- Both sides of a robot forearm need closing, over a belt drive on the left and cables on the right. That makes 1,000 covers a year.
- Datum: forearm axis, x forward from the elbow axis, z up, y outward from the middle plane. The wrist axis is at x = 290.
- Metal rim at y = 44 on both sides: 37.5 mm radius round the wrist axis, 10 mm corners round (92, ±31), faced off at x = 84, flanks bowed to z = ±42 near x = 135.
- M3 threads: (93, ±33), (212, ±34), (321.5, 0).
- Seal: 1 mm foam, to close to 0.7 mm.
- Left: a 31 mm pulley turns at (180.5, 0) and reaches y = 52.5. Right: cables and their case reach y = 51.6.
- The forearm folds between the upper arm's cheeks, so nothing may pass y = 56.

The rim and screws are symmetrical about the forearm's axis, so one shape can serve both sides if it is turned over. That needs one mould for 1,000 covers, in ABS.

Depth is tight. The outer face lies at y = 55, 1 mm inside the limit. A 2 mm wall puts the inner face at 53, which clears the cables by 1.4 mm but the pulley by only 0.5 mm. I therefore sink a 38 mm recess 0.6 mm into the inside over the pulley. It gives 1.1 mm of clearance and leaves 1.4 mm of wall there. On the cable side the recess does no harm.

From the rim the skin curves over to a crease round the flat face. Five screw wells have 2.3 mm floors, and a 6 mm foot under each reaches 0.7 mm through the foam to the metal, which sets the squeeze.

The part in FreeCAD (millimetres):

```python
"""Forearm cover."""

import math
import FreeCAD as App
import Part
from FreeCAD import Vector

FOREARM_LENGTH = 290
J5 = (FOREARM_LENGTH, 0)
SLOPE = math.tan(math.radians(1.1))  # draft of patterns and moulds
COVER_WALL, WELL_FLOOR, WELL_D, WELL_BOSS_D = 2, 2.3, 6.6, 10.4  # covers and their screw wells
GASKET = 0.7
COVER_FOOT_D = 6
CLEARANCE = {3: 3.4}


def both_sides(*places):
    """The places with their mirror images."""
    return [(u, side * v) for u, v in places for side in (1, -1)]


def belt_centres(pitch, length, driver, driven):
    """The distance between the pulleys of a belt, from their numbers of teeth."""
    r1, r2 = [teeth * pitch / math.tau for teeth in (driver, driven)]
    free = (length - math.pi * (r1 + r2)) / 4
    return free + math.sqrt(free ** 2 - (r1 - r2) ** 2 / 2)


J5_BELT = (3, 300, 30, 24)  # pitch, length, driver, driven
FOREARM_RIM = 44
FOREARM_HALF = 55
FOREARM_SIDE = [(95, -31, 10), (135, 658, 700), (*J5, 37.5), (135, -658, 700), (95, 31, 10)]
FOREARM_FLAT = [(118, -8, 27), (150, 665, 700), (*J5, 24), (150, -665, 700), (118, 8, 27)]  # the cover's flat face
FOREARM_BEVEL_FROM = 51
FOREARM_COVER_SCREWS = [*both_sides((93, 33), (212, 34)), (FOREARM_LENGTH + 31.5, 0)]
J5_MOTOR = (FOREARM_LENGTH - belt_centres(*J5_BELT), 0)
PULLEY_RECESS = (38, 0.6)  # inside the cover, over the J5 motor's pulley


def side_line(circles, y, inset=0.0):
    """The taut line round circles (x, z, radius) at the level y, drawn in by inset."""
    ring = [(Vector(u, y, v), r - inset) for u, v, r in circles]
    normals = [math.atan2(b.z - a.z, b.x - a.x) - math.acos((ra - rb) / (b - a).Length)
               for (a, ra), (b, rb) in zip(ring, ring[1:] + ring[:1])]
    arcs = []
    for k, (centre, r) in enumerate(ring):
        turn = (normals[k] - normals[k - 1]) % math.tau
        arcs.append([centre + Vector(math.cos(t), 0, math.sin(t)) * r
                     for t in (normals[k - 1], normals[k - 1] + turn / 2, normals[k])])
    edges = []
    for a, b in zip(arcs, arcs[1:] + arcs[:1]):
        edges.append(Part.Arc(*a).toShape())
        edges.append(Part.LineSegment(a[2], b[0]).toShape())
    return Part.Wire(edges)


def posts(places, d, top, root, slope=2 * SLOPE):
    """Round bosses along y, of diameter d at the level top, which widen toward the level root."""
    height = abs(top - root)
    axis = Vector(0, 1 if top > root else -1, 0)
    return [Part.makeCone(d / 2 + slope * height, d / 2, height, Vector(x, root, z), axis) for x, z in places]


def rods(places, d, top, root):
    return [Part.makeCylinder(d / 2, abs(top - root), Vector(x, min(top, root), z), Vector(0, 1, 0)) for x, z in places]


def cushion(wall):
    """The forearm cover's shape: it rises from the rim and curves over to a crease round the flat face."""
    lines = []
    for t in (0, 0.25, 0.5, 0.75, 1):
        share = 0.1 * t + 0.9 * t * t
        circles = [[a + (b - a) * share for a, b in zip(rim, flat)] for rim, flat in zip(FOREARM_SIDE, FOREARM_FLAT)]
        y = (1 - t) ** 2 * (FOREARM_RIM + GASKET) + 2 * t * (1 - t) * (FOREARM_BEVEL_FROM - 0.8 * wall) + t * t * (FOREARM_HALF - wall)
        lines.append(side_line(circles, y, wall * (1 - 0.8 * share)))
    return Part.makeLoft(lines, True, False, False, 8)


rim = FOREARM_RIM + GASKET
screws = FOREARM_COVER_SCREWS

# The outside with its screw wells. Feet under the wells reach through the gasket to the metal.
outside = cushion(0).cut(posts(screws, WELL_D, rim + WELL_FLOOR, rim + 50, SLOPE))
outside = outside.fuse(posts(screws, COVER_FOOT_D, rim - GASKET, rim)).removeSplitter()
outside = outside.cut(rods(screws, CLEARANCE[3], rim - GASKET, rim + 5))

# The inside with the wells' bosses
recess = posts([J5_MOTOR], PULLEY_RECESS[0], FOREARM_HALF - COVER_WALL + PULLEY_RECESS[1], FOREARM_HALF - COVER_WALL - 1, 3)
inside = cushion(COVER_WALL).fuse(recess).removeSplitter()
inside = inside.cut(posts(screws, WELL_BOSS_D, rim, rim + 50, SLOPE))

result = outside.cut(inside).removeSplitter()
Part.show(result)
```
